- Lets an end screw clamp a gear pinion against the shoulder of a servomotor's shaft, so that friction carries the torque and the key sees no reversals.
- Pinion: 24 mm bore with a 0.5 mm chamfer and an 8 mm wide keyway out to radius 15.2 mm, tooth roots at 49 mm diameter. Its end face, the datum, stands 0.5 mm proud of the shaft.
- Screw: M8 cap screw in the shaft's end; head 13 mm across and 8 mm high.
- Clamping force: 20 kN, permanent.
- Beyond the datum, a fixed floor lies at 12.5 mm. A recess in it, 20 mm across, reaches 15.5 mm. Nothing that turns may touch either.
- Runs in grease at up to 4500 rpm.
- One a robot, 300 a year.

A 13 mm screw head would fall into a 24 mm bore, so the washer is a small bridge and has to be sized as one. Turned from tempered 42CrMo4 bar, it is 32 mm across, 6 mm thick and has a 9 mm hole.

At 32 mm it rests on a ring about 3 mm wide round the bore's chamfer: less the keyway, 20 kN on 260 mm² is 77 MPa. It also stays well inside the tooth roots.

Thickness follows from bending. Load at 5.5 mm radius and support at 14.1 mm give 20,000 / π x 8.6 = 54,750 N mm across a diameter. Over 23 x 6² / 6 = 138 mm³ that is about 400 MPa, which tempered steel carries and mild steel does not. At 4 mm it would be 890 MPa. With the head, 6 mm reaches 14 mm from the pinion and leaves 1.5 mm in the recess. Edges are broken 0.3 mm.

The part in build123d (millimetres):

```python
"""Pinion washer."""

from math import radians, tan
from typing import NamedTuple
from build123d import *

LEAD_IN, SEAL_LEAD = 0.5, 24  # chamfer of a fit; angle of the cone that leads a lip seal on (DIN 3760)


def outline(corners, plane=Plane.XY):
    """A polygon; a corner (u, v, r) is rounded."""
    with BuildSketch(plane) as sketch:
        Polygon(*[c[:2] for c in corners], align=None)
        for u, v, *radius in corners:
            if any(radius):
                fillet(sketch.vertices().sort_by_distance((u, v))[0], radius[0])
    return sketch.sketch


class Turned(NamedTuple):
    """A piece of revolution about z. Outside and inside are steps (diameter, up to z), from z = start."""

    start: float
    outside: list
    inside: list = ()
    edge: float = LEAD_IN
    cones: tuple = ()  # z and depth of each lead-in for a lip seal
    bells: tuple = ()  # z and radius of each rounded mouth of the bore

    def side(self, steps, outward):
        """The (radius, z) line of one side, with a chamfer on each corner that stands out."""
        line, z0 = [], self.start
        for k, (d, z1) in enumerate(steps):
            rises = [outward * (d - steps[n][0]) / 2 if 0 <= n < len(steps) else d for n in (k - 1, k + 1)]
            cones, bells = (dict(self.cones), {}) if outward > 0 else ({}, dict(self.bells))
            c0, c1 = [min(self.edge, rise / 2) if rise > 0 and d and z not in bells else 0 for rise, z in zip(rises, (z0, z1))]
            (c0, l0), (c1, l1) = [(cones[z], cones[z] / tan(radians(SEAL_LEAD))) if c and z in cones else (c, c) for c, z in ((c0, z0), (c1, z1))]
            line += [(d / 2 - outward * c0, z0)] * bool(c0) + [(d / 2, z0 + l0), (d / 2, z1 - l1)] + [(d / 2 - outward * c1, z1)] * bool(c1)
            z0 = z1
        return line

    def section(self):
        inside, bells = self.inside or [(0, self.outside[-1][1])], dict(self.bells)
        bore = [(r, z, bells[z]) if z in bells else (r, z) for r, z in self.side(inside, -1)]
        return outline(self.side(self.outside, 1) + bore[::-1], Plane.XZ)


J1_PINION_WASHER = (9, 32, 6)
PINION_WASHER = Turned(0, [J1_PINION_WASHER[1:]], [J1_PINION_WASHER[::2]], 0.3)

with BuildPart() as washer:
    revolve(PINION_WASHER.section(), Axis.Z)

result = washer.part
```
